This worktop of a robot coffee kiosk, 60 a year, is splashed with coffee and milk; from the plan's centre (x right, y rearward, mm) it lies on rails reaching x±942 and y−742, ends at y540, and passes between front posts at x±900 as far back as y−665. No appliance foot puts over 200 N on it or stands over 52 from a rail. Through it pass (diameter at x,y) lifts 100 at 60/220/380,−630; cup tubes 110 at −405/−270,0; puck chute 71 at −270,170; lead 4 at −270,221; grommets 36 at −788/−590,380 and 180/718,330, 28 at −795,−475; tamper leads 20 at −405,215; tap 12 at −790,−140; drain 24 at −795,−368; lock bolts 8 at ±922,−610; screws M6 at −140,30; 500,410; 586,40; 850,420; −405,145/285; −322/−218,170; −860/−662,190; −716/−518,460; M5 at ±470/±800,526; M4 at −845/−745,−505; sink rims meet its underside over x−596…864, y−312.5±188 (left) to ±197 (right), and x−762…−606, y−270…−110.

Coffee and milk call for stainless steel, and the rails below do the carrying, so the worktop is one flat 304 sheet, 2 mm thick, cut by laser and passivated. Taking 200 N at 52 mm from a rail on a strip 150 wide, the stress is 200 × 52 / (150 × 2² / 6) = 104 MPa.

The outline stays 1 mm inside the rails' outer faces and clear of the posts: 1,798 mm wide between them, 1,882 behind.

The lifts get 103 mm holes, 1.5 mm clear all round. Each sink opening is 3 mm smaller than its rim on every side, which leaves a lap to weld from below. The large one widens to the right as its rim does.

No hole is tapped, since 2 mm would hold only two turns of M6. The M6 screws come up through 7 mm holes into the appliances. The lock bolts get 11 mm holes, to allow for scatter in the frame.

The tamper's leads, one of them at 230 V, and the lead at −270,221 pass through without a grommet, and bare laser-cut edges can chafe through their sheaths. A grommet would stand 2 mm proud under the appliance, so both rims of these two holes, 28 and 9 mm, are rounded to a 0.5 mm radius, after cutting and before passivating.

The part in CadQuery (millimetres):

```python
"""Counter."""

from math import radians, tan
import cadquery as cq

SIDES = (-1, 1)
CORNERS = [(-1, -1), (1, -1), (1, 1), (-1, 1)]
CLEAR = {2.5: 2.9, 3: 3.4, 4: 4.5, 5: 5.5, 6: 6.6, 8: 9, 10: 11}
HALF_W = 950
HALF_D = 750
SHEET = 2
POST_W = 45
POST_D = 80
POST_INSET = 5
POST_X, POST_Y = HALF_W - POST_INSET - POST_W, HALF_D - POST_INSET - POST_D  # inner faces
GLASS_T = 6
RAIL_W = 40
RAIL_X, RAIL_Y = HALF_W - GLASS_T - SHEET, HALF_D - GLASS_T - SHEET  # outer faces
CROSS_RAIL_YS = (-540, -85, 520)
BOLT_D = 8
SILL_LOCK_Y = -610
LINING_Y, LINING_FLANGE = 500, 40
LINING_SCREWS = [(x, CROSS_RAIL_YS[2] + 6) for x in (-800, -470, 470, 800)]
WELL_X = (-600, 860)
WELL_Y = (-505, -120)
WELL_SLOPE = 50
WELL_FALL, DRAIN_BORE = 10, 24  # the well's floor falls to its drain
BASIN_X, BASIN_Y = (-762, -606), (-270, -110)  # under the tap
STATION_Y, STATION_PITCH, STATION_D = -630, 160, 100
CELL_XS = [60 + k * STATION_PITCH for k in range(3)]
ESPRESSO_X = 180
ESPRESSO_FEET = [(sx * 320, 220 + sy * 190) for sx, sy in CORNERS]
GRINDER_XS = (-788, -590)
GRINDER_FEET = [(sx * 72, 325 + sy * 135) for sx, sy in CORNERS]
ICE_X = 718
ICE_FEET = [(sx * 132, 230 + sy * 190) for sx, sy in CORNERS]
TAP_AT = (-790, -140)
MILK_X = -795
MILK_Y = (-590, -298)
FOAMER_Y = -368
MILK_SCREWS, MILK_HOSE_AT = [(MILK_X + s * 50, MILK_Y[0] + 85) for s in SIDES], (MILK_X, -475)
TAMPER_AT, SCRAPER_AT = (-405, 215), (-270, 170)
SCRAPER_BORE = 71
SCRAPER_LEAD_AT = (SCRAPER_AT[0], SCRAPER_AT[1] + 51)
MAGAZINES, MAGAZINE_D = [(TAMPER_AT[0], 0), (SCRAPER_AT[0], 0)], 110
GROMMETS, GROMMET_D, BUSHING_D = [(GRINDER_XS[0], 380), (GRINDER_XS[1], 380), (ESPRESSO_X, 330), (ICE_X, 330)], 36, 28
SILL_BOLT_HOLE, HOLD_DOWN_HOLE = BOLT_D + 3, 7  # plain holes in the counter; ISO 273 coarse for the appliances' M6 screws
LEAD_RIM_R = 0.5  # where leads pass without a grommet


def moved(points, at):
    return [(x + at[0], y + at[1]) for x, y in points]


def mid(pair):
    return (pair[0] + pair[1]) / 2


def span(pair):
    return pair[1] - pair[0]


SILL_LOCK_X = RAIL_X - RAIL_W / 2
TAMPER_HOLES, SCRAPER_HOLES = [(0, s * 70) for s in SIDES], [(s * 52, 0) for s in SIDES]
HOLD_DOWN = {"espresso": moved(ESPRESSO_FEET[::2], (ESPRESSO_X, 0)), "ice": moved(ICE_FEET[::2], (ICE_X, 0)), "tamper": moved(TAMPER_HOLES, TAMPER_AT),
             "scraper": moved(SCRAPER_HOLES, SCRAPER_AT), **{x: moved(GRINDER_FEET[::2], (x, 0)) for x in GRINDER_XS}}


def make_counter():
    x, y, rear, nx, ny = RAIL_X - 1, 1 - RAIL_Y, LINING_Y + LINING_FLANGE, POST_X - 1, 1 - POST_Y
    counter = (
        cq.Workplane("XY")
        .polyline([(-nx, y), (nx, y), (nx, ny), (x, ny), (x, rear), (-x, rear), (-x, ny), (-nx, ny)])
        .close()
        .extrude(SHEET)
    )
    for xs, ys, fall in ((WELL_X, WELL_Y, WELL_FALL), (BASIN_X, BASIN_Y, 0)):
        flare = fall / 2 / tan(radians(WELL_SLOPE))
        points = [(mid(xs) + sx * (span(xs) / 2 - 3) + flare, mid(ys) + sy * (span(ys) / 2 - 3 + sx * flare)) for sx, sy in CORNERS]
        counter = counter.cut(cq.Workplane("XY").polyline(points).close().extrude(SHEET).edges("|Z").fillet(6))
    counter = (
        counter.faces(">Z").workplane(origin=(0, 0, 0))
        .pushPoints([(x, STATION_Y) for x in CELL_XS]).hole(STATION_D + 3)
        .pushPoints(MAGAZINES).hole(MAGAZINE_D + 1)
        .pushPoints([SCRAPER_AT]).hole(SCRAPER_BORE + 1)
        .pushPoints([SCRAPER_LEAD_AT]).hole(9)
        .pushPoints(GROMMETS).hole(GROMMET_D)
        .pushPoints([MILK_HOSE_AT, TAMPER_AT]).hole(BUSHING_D)
        .pushPoints([TAP_AT]).hole(13)
        .pushPoints([(MILK_X, FOAMER_Y)]).hole(DRAIN_BORE + 1)
        .pushPoints([(s * SILL_LOCK_X, SILL_LOCK_Y) for s in SIDES]).hole(SILL_BOLT_HOLE)
        .pushPoints([p for points in HOLD_DOWN.values() for p in points]).hole(HOLD_DOWN_HOLE)
        .pushPoints(LINING_SCREWS).hole(CLEAR[5])
        .pushPoints(MILK_SCREWS).hole(CLEAR[4])
    )
    bare = [cq.Vector(*at) for at in (TAMPER_AT, SCRAPER_LEAD_AT)]  # a grommet would lift the appliances here, so both rims are rounded
    return (
        counter.edges("%CIRCLE")
        .filter(lambda e: any((e.Center() - at).Length < SHEET + 1 for at in bare))
        .fillet(LEAD_RIM_R)
    )


result = make_counter()
```
